The head of a hand crimping tool is closed by this hinged piece, which holds a four-sided die wheel against the push of a 67.3 kN ram. Take the wheel's axle as datum. Two 9.9 mm pins, parallel to the axle, lie 39 mm toward the ram and 31 mm either side; on each sits a yoke tongue 9.9 mm thick whose nose reaches to 27 mm from the axle. The wheel is 66.7 mm across its round lobes, whose back edges are chamfered 3 mm, and 13 mm thick, centred on the tongues' mid-plane, and turns by hand. Its two far lobes, at 45° to the ram's line, each push with 47.6 kN over an 8.8 mm arc. A 3 mm sprung ball in the wheel, 7.5 mm from the axle, must find four positions. An M6 axle screw reaches 15.5 mm behind the wheel's seat and takes a 7 mm nut. Barrels up to 23.5 mm wide, as near as 10.3 mm to the axle, pass right through. Yearly need: 4,000.

The two lobes push outward at 45°, so the steel belongs there. The rim is about 9 mm thick behind the lobes and 6 mm at the middle of the crown. At 4,000 a year a drop forging in 42CrMo4 gives this outline without milling it; it is tempered to 42 HRC.

The pocket is milled to 67 mm, which leaves the wheel 0.15 mm of radial play. Its straight wall is 7 mm high, so a lobe bears with 47,600/(8.8 x 7), about 770 MPa. A 3 mm radius rounds the floor's corner. The back wall is 7.4 mm thick, so screw and nut fit with 1.1 mm of thread to spare, and four small cones in its floor catch the ball. A throat 38 mm wide starts 10 mm from the axle and lets the barrel through.

The forks are 10.1 mm slots, open at the end for a disc cutter. The latch side's floor is at 26.8 mm, so it stops on the tongue with the pin holes within 0.2 mm of line.

CAD program (FreeCAD, mm):

```python
"""Bow."""

from math import asin, cos, degrees, radians, sin, tan

import FreeCAD as App
import Part
from FreeCAD import Vector

DRAFT = 5
STOCK = 1
BOW_FRONT, BOW_SIDE, CROWN_R, SHOULDER_R = 39.5, 40.2, 75, 30  # the rim is thickest where the wheel's far lobes bear
BOW_TOP, RIM_TOP, RAMP = 12.5, 8.5, (7, 21)
BOW_BACK = 14
BOW_T = BOW_TOP + BOW_BACK
PIN_X, PIN_Y, PIN_HOLE = 39, 31, 10
EAR_NOSE, EAR_IN, EAR_FLARE, EAR_RADII = 52.5, 19, 4, (13, 10)
THROAT_X, FORK_X, FORK_W = 10, 25, 10.1
SHUT_X = 26.8
POCKET_D, POCKET_FLOOR, POCKET_FILLET = 67, -6.6, 3.048
POCKET_FLARE = [(POCKET_D, 3.5), (70, RIM_TOP), (84, BOW_TOP)]
DETENT_R = 7.5
DETENT_ANGLE = 45
DIMPLE_D = 2.2
AXLE_HOLE = 6.1

Z_AXIS = Vector(0, 0, 1)


def outline(points):
    """A face through (x, z) or (x, z, corner radius)."""
    corners = [Vector(p[0], 0, p[1]) for p in points]
    bends = []
    for i, (corner, point) in enumerate(zip(corners, points)):
        if len(point) == 2:
            bends.append([corner])
            continue
        radius = point[2]
        back = (corners[i - 1] - corner).normalize()
        ahead = (corners[(i + 1) % len(corners)] - corner).normalize()
        half = back.getAngle(ahead) / 2
        inward = (back + ahead).normalize()
        reach = radius / tan(half)
        bends.append([corner + back * reach, corner + inward * (radius / sin(half) - radius), corner + ahead * reach])
    edges = []
    for i, bend in enumerate(bends):
        edges.append(Part.LineSegment(bends[i - 1][-1], bend[0]).toShape())
        if len(bend) == 3:
            edges.append(Part.Arc(*bend).toShape())
    return Part.Face(Part.Wire(edges))


def spun(points):
    """The solid that an outline sweeps about z."""
    half = [(0, points[0][1]), *[(d / 2, *rest) for d, *rest in points], (0, points[-1][1])]
    return outline(half).revolve(Vector(0, 0, 0), Z_AXIS, 360)


def drafted(rounds, height):
    """A forged plate that tapers both ways from the parting.

    Each round is (x, y, radius, from, to), with the angles of its outward
    normal; a hollow round has a negative radius. Straight walls join them.
    """
    inset = height * tan(radians(DRAFT))

    def rise(x, y, radius, angle):
        normal = Vector(cos(radians(angle)), sin(radians(angle)), 0)
        return Part.makePolygon([
            Vector(x, y, z) + normal * r
            for z, r in ((-height, radius - inset), (0, radius), (height, radius - inset))
        ])

    walls = []
    for i, (x, y, radius, start, end) in enumerate(rounds):
        walls.append(rise(x, y, radius, start).revolve(Vector(x, y, 0), Z_AXIS, end - start))
        last = rise(x, y, radius, end)
        following = rise(*rounds[(i + 1) % len(rounds)][:4])
        step = following.Vertexes[0].Point - last.Vertexes[0].Point
        if step.Length > 1e-6:
            walls.append(last.extrude(step))

    faces = [f for wall in walls for f in wall.Faces]
    for z in (-height, height):
        edges = [e for wall in walls for e in wall.Edges if abs(e.CenterOfMass.z - z) < 1e-6]
        faces.append(Part.Face(Part.Wire(edges)))
    return Part.makeSolid(Part.makeShell(faces))


def bow_pocket():
    """The hollow that the upper forging die sinks."""
    (d0, z0), (d1, z1), (d2, z2) = POCKET_FLARE
    floor = POCKET_FLOOR + STOCK
    return spun([(d0 - (d1 - d0) * (z0 - floor) / (z1 - z0), floor, 3), (d1, z1, 2), (2 * d2 - d1, 2 * z2 - z1)])


def bow_plan():
    """The rounds of the bow at the parting, counterclockwise from the throat."""
    flare = radians(EAR_FLARE)
    side = 90 + EAR_FLARE
    crown_x = CROWN_R - BOW_FRONT
    # the shoulder touches both the crown and the flared side
    reach = CROWN_R - SHOULDER_R
    turn = 180 + EAR_FLARE - degrees(asin((BOW_SIDE * cos(flare) - SHOULDER_R + crown_x * sin(flare)) / reach))
    shoulder_x = crown_x + reach * cos(radians(turn))
    shoulder_y = reach * sin(radians(turn))
    outer, inner = EAR_RADII
    ear_x = EAR_NOSE - outer
    ear_y = BOW_SIDE + ear_x * tan(flare) - outer / cos(flare)
    upper = [
        (EAR_NOSE - inner, EAR_IN + inner, inner, -90, 0),
        (ear_x, ear_y, outer, 0, side),
        (shoulder_x, shoulder_y, SHOULDER_R, side, turn),
    ]
    lower = [(x, -y, radius, -end, -start) for x, y, radius, start, end in reversed(upper)]
    throat = (THROAT_X + EAR_IN, 0, -EAR_IN, 90, -90)
    crown = (crown_x, 0, CROWN_R, turn, 360 - turn)
    return [throat, *upper, crown, *lower]


def bow_forging():
    high = BOW_TOP + STOCK
    above = outline([(-50, RIM_TOP), (RAMP[0], RIM_TOP, 15), (RAMP[1] + 3, high, 8), (60, high), (60, 20), (-50, 20)])
    above.translate(Vector(0, -60, 0))
    body = drafted(bow_plan(), BOW_BACK + STOCK).cut(above.extrude(Vector(0, 120, 0)))
    body = body.makeFillet(4, [e for e in body.Edges if e.BoundBox.ZMax < -BOW_BACK - STOCK + 0.01])
    # the rim of the top, without the seams between its faces
    top_edges = []
    for face in body.Faces:
        u0, u1, v0, v1 = face.ParameterRange
        if face.normalAt((u0 + u1) / 2, (v0 + v1) / 2).z > 0.8:
            top_edges.extend(face.Edges)
    rim = [e for e in top_edges if sum(e.isSame(other) for other in top_edges) == 1]
    return body.makeFillet(1.5, rim).cut(bow_pocket())


envelope = Part.makeBox(200, 200, BOW_T, Vector(-100, -100, -BOW_BACK))
pocket = spun([(POCKET_D, POCKET_FLOOR, POCKET_FILLET), (POCKET_D, BOW_TOP)])
slots = [
    Part.makeBox(50, 50, FORK_W, Vector(x, y - 25, -FORK_W / 2))
    for x, y in ((FORK_X, -PIN_Y), (SHUT_X, PIN_Y))
]
pin_holes = [
    Part.makeCylinder(PIN_HOLE / 2, 4 * BOW_T, Vector(PIN_X, y, -2 * BOW_T))
    for y in (PIN_Y, -PIN_Y)
]
axle_hole = Part.makeCylinder(AXLE_HOLE / 2, 4 * BOW_T, Vector(0, 0, -2 * BOW_T))
dimples = []
for i in range(4):
    angle = radians(DETENT_ANGLE + 90 * i)
    apex = Vector(DETENT_R * cos(angle), DETENT_R * sin(angle), POCKET_FLOOR - DIMPLE_D / 2)
    dimples.append(Part.makeCone(0, DIMPLE_D, DIMPLE_D, apex))

result = bow_forging().common(envelope)
for tool in [pocket, *slots, *pin_holes, axle_hole, *dimples]:
    result = result.cut(tool)
result = result.removeSplitter()
Part.show(result)
```
